Four M2 countersunk screws hold a finger's base on a printed plastic palm. Design what they screw into.

The palm has a slot for it, open at the back of the hand: 11 mm wide, 2.4 mm high and 16 mm deep. Measured from the slot's closed end, the screws cross it at 3.2 and 13.1 mm, each pair 3.3 mm either side of the middle. Their tips reach 2.5 mm past the slot's upper face, and there is room for them below.

When 25 kg hang on the finger, each of the two screws nearer the closed end pulls with 420 N. The plastic above the slot must not be crushed. The part can't be reached with a spanner once it is in. Four per hand, 400 a year.

The part has to be a nut for four screws and a washer for the plastic at once. One flat plate does both, and the slot keeps it from turning.

I cut it by laser from 2 mm stainless 304 and tap the four holes M2. The thickness gives five turns of thread. 420 N then shear about 10 mm² of it with 42 MPa.

The outline is 10.6 x 15.2 mm, which leaves 0.2 mm at each side and 0.4 mm in height for a printed slot. Pushed against the closed end, the plate brings its holes under the screws, provided the right end goes in first: the one with 3.2 mm from its edge to the holes' centres. The other end has 2.1 mm, and a reversed plate misses the screws by 1.1 mm. It fills nearly the whole slot to spread the pull; I estimate 14 MPa on the plastic at the worst place. The corners have a 1 mm radius so that it slides in without catching.

The model, in build123d:

```python
"""Mounting plate. Its edge at y = -2.6 lies against the slot's closed end; z points up to the finger's base."""

from build123d import *

MOUNT_HOLES = [(x, y) for y in (0.6, 10.5) for x in (-3.3, 3.3)]
MOUNT_W = 10.6
MOUNT_Y = (-2.6, 12.6)
MOUNT_T = 2


def circles(plane, d, *centres):
    with BuildSketch(plane) as sketch:
        with Locations(*(centres or [(0, 0)])):
            Circle(d / 2)
    return sketch.sketch


def patch(plane, u, v, radius=0):
    """A rectangle from u[0] to u[1] and from v[0] to v[1]."""
    with BuildSketch(plane) as sketch:
        with Locations((sum(u) / 2, sum(v) / 2)):
            Rectangle(abs(u[1] - u[0]), abs(v[1] - v[0]))
        if radius:
            fillet(sketch.vertices(), radius)
    return sketch.sketch


def mounting_outline():
    return patch(Plane.XY, (-MOUNT_W / 2, MOUNT_W / 2), MOUNT_Y, 1)


with BuildPart() as plate:
    extrude(mounting_outline(), MOUNT_T)
    extrude(circles(Plane.XY, 2, *MOUNT_HOLES), MOUNT_T, mode=Mode.SUBTRACT)

result = plate.part
```
